Two breaker levers must move as one, worked by a finger with up to 50 N. Design the bar that joins them.

Distances are outward from the levers' axis, and up or down from their middle plane.

- Lever heads: 27 mm between centres, each 19.4 mm wide and 3.4 mm thick, ending at 14.4. The lower face has a groove 0.5 mm deep with a shoulder at 12.55 to hook behind.
- Label cover: clear, 32 mm long, snapped round the bar. Inside, it is 3.2 above and 4.6 below the plane, and its front is at 16.3. Its upper front corner is not square inside: it slopes from 1.6 above the plane at the front to 14.6 out at the top, and blends into the top with a 3 mm radius. Its hooks stand at 10.3 (top) and 13.3 (bottom). A key in its middle, 4 mm wide, reaches out to 14.3 at the bottom.

The levers swing from 28° below to 33° above straight out, over a case front at 5. Breaker width 54 mm; fitted by hand. 200,000 a year.

The bar slides over both lever heads and snaps there. It is moulded in unfilled PA6, which is tough enough to flex at the snap and take knocks.

A slot 3.4 mm wide runs its full 52 mm and takes the heads to their tips, so the finger's push goes into their flat faces. Two ribs in the slot stand between the heads with 0.1 mm to spare and stop the bar sliding sideways.

Two barbs, 0.45 mm high, hook behind the levers' shoulders. They sit on the lower wall, and the ribs stop 1.1 mm short of it, so it is free to spring. A window in the front above each barb lets the mould form it without a slide.

A lip projects 1.4 mm below the body for the finger, and the label cover hooks behind it with 0.2 mm of room. A notch 4.2 mm wide and 1.1 mm deep in the lip takes the cover's key.

The model, in OpenSCAD:

```openscad
// Tie bar. X along the bar, Z outward along the levers.

$fn = 96;

PITCH = 27;
RIB = 1.2;
DRAFT = 0.5;
HANDLE_HEAD_W = 19.4;
HANDLE_TIP = 14.4;
HANDLE_T = 3.4;
BAR_L = 52;
BAR_IN = 10.5;
BAR_OUT = 16.3;
BAR_T = 6.4;
BAR_LIP_R = 13.5;
BAR_LIP = 4.6;
LABEL_L = 32;
SNAP_R = 12.5;
SNAP_PLACE = 5.5;
KEY_L = 4;
KEY_DEPTH = 1;

BAR_FILLET = 2.7;
eps = 0.01;

gap = (PITCH - HANDLE_HEAD_W) / 2 - 0.1;

// A block from Z = root down to Z = tip, whose walls lean inward by angle.
module tapered(size, root, tip, angle) {
    h = root - tip;
    d = 2 * h * tan(angle);
    translate([0, 0, root])
        rotate([180, 0, 0])
            linear_extrude(h, scale = [1 - d / size[0], 1 - d / size[1]])
                square(size, center = true);
}

// Section across the bar: widest at the lip, rounded on the outside.
module bar_section() {
    z = BAR_OUT - BAR_FILLET;
    y = BAR_T / 2 - (z - BAR_LIP_R) * tan(DRAFT) - BAR_FILLET / cos(DRAFT);
    y_in = BAR_T / 2 - (BAR_LIP_R - BAR_IN) * tan(DRAFT);
    hull() {
        polygon([[-y_in, BAR_IN], [y_in, BAR_IN], [BAR_T / 2, BAR_LIP_R], [-BAR_T / 2, BAR_LIP_R]]);
        for (side = [-1, 1])
            translate([side * y, z])
                circle(BAR_FILLET);
    }
}

module bar() {
    reach = 5;  // past the inner and outer faces
    end = BAR_L / 2 - reach * tan(DRAFT);
    intersection() {
        rotate([90, 0, 90])
            linear_extrude(BAR_L + 2, center = true)
                bar_section();
        // drafted ends
        rotate([90, 0, 0])
            linear_extrude(BAR_T + 2, center = true)
                polygon([
                    [-end, BAR_LIP_R - reach], [end, BAR_LIP_R - reach], [BAR_L / 2, BAR_LIP_R],
                    [end, BAR_LIP_R + reach], [-end, BAR_LIP_R + reach], [-BAR_L / 2, BAR_LIP_R]
                ]);
    }
}

module finger_lip() {
    translate([0, 0, BAR_LIP_R])
        linear_extrude(BAR_OUT - 0.02 - BAR_LIP_R)
            polygon([
                [-19.5, -1], [-19.5, -2.9], [-LABEL_L / 2, -BAR_LIP],
                [LABEL_L / 2, -BAR_LIP], [19.5, -2.9], [19.5, -1]
            ]);
}

module handle_pocket() {
    root = HANDLE_TIP + 0.05;
    tip = BAR_IN - 1;
    difference() {
        tapered([BAR_L + 2, HANDLE_T], root, tip, -DRAFT);
        // ribs between the handles, which leave the barbed wall free to spring
        for (x = [-gap, gap - RIB])
            translate([x + RIB / 2, 0.7, 0])
                tapered([RIB, 2.6], root + eps, tip - eps, DRAFT);
    }
}

module barb() {
    rotate([90, 0, 90])
        linear_extrude(2 * 1.7, center = true)
            polygon([
                [-2, SNAP_R], [-2, SNAP_R - 2.2],
                [0.45 - HANDLE_T / 2, SNAP_R - 0.3], [0.45 - HANDLE_T / 2, SNAP_R]
            ]);
}

difference() {
    union() {
        bar();
        finger_lip();
    }
    // for the label cover's key
    translate([-KEY_L / 2 - 0.1, -BAR_LIP - 1, BAR_LIP_R - eps])
        cube([KEY_L + 0.2, 2, KEY_DEPTH + 0.1 + eps]);
    handle_pocket();
    for (x = [-SNAP_PLACE, SNAP_PLACE])
        translate([x - 2, -2.9, HANDLE_TIP])
            cube([4, 1.7, BAR_OUT - HANDLE_TIP + eps]);
}

for (x = [-SNAP_PLACE, SNAP_PLACE])
    translate([x, 0, 0])
        barb();
```
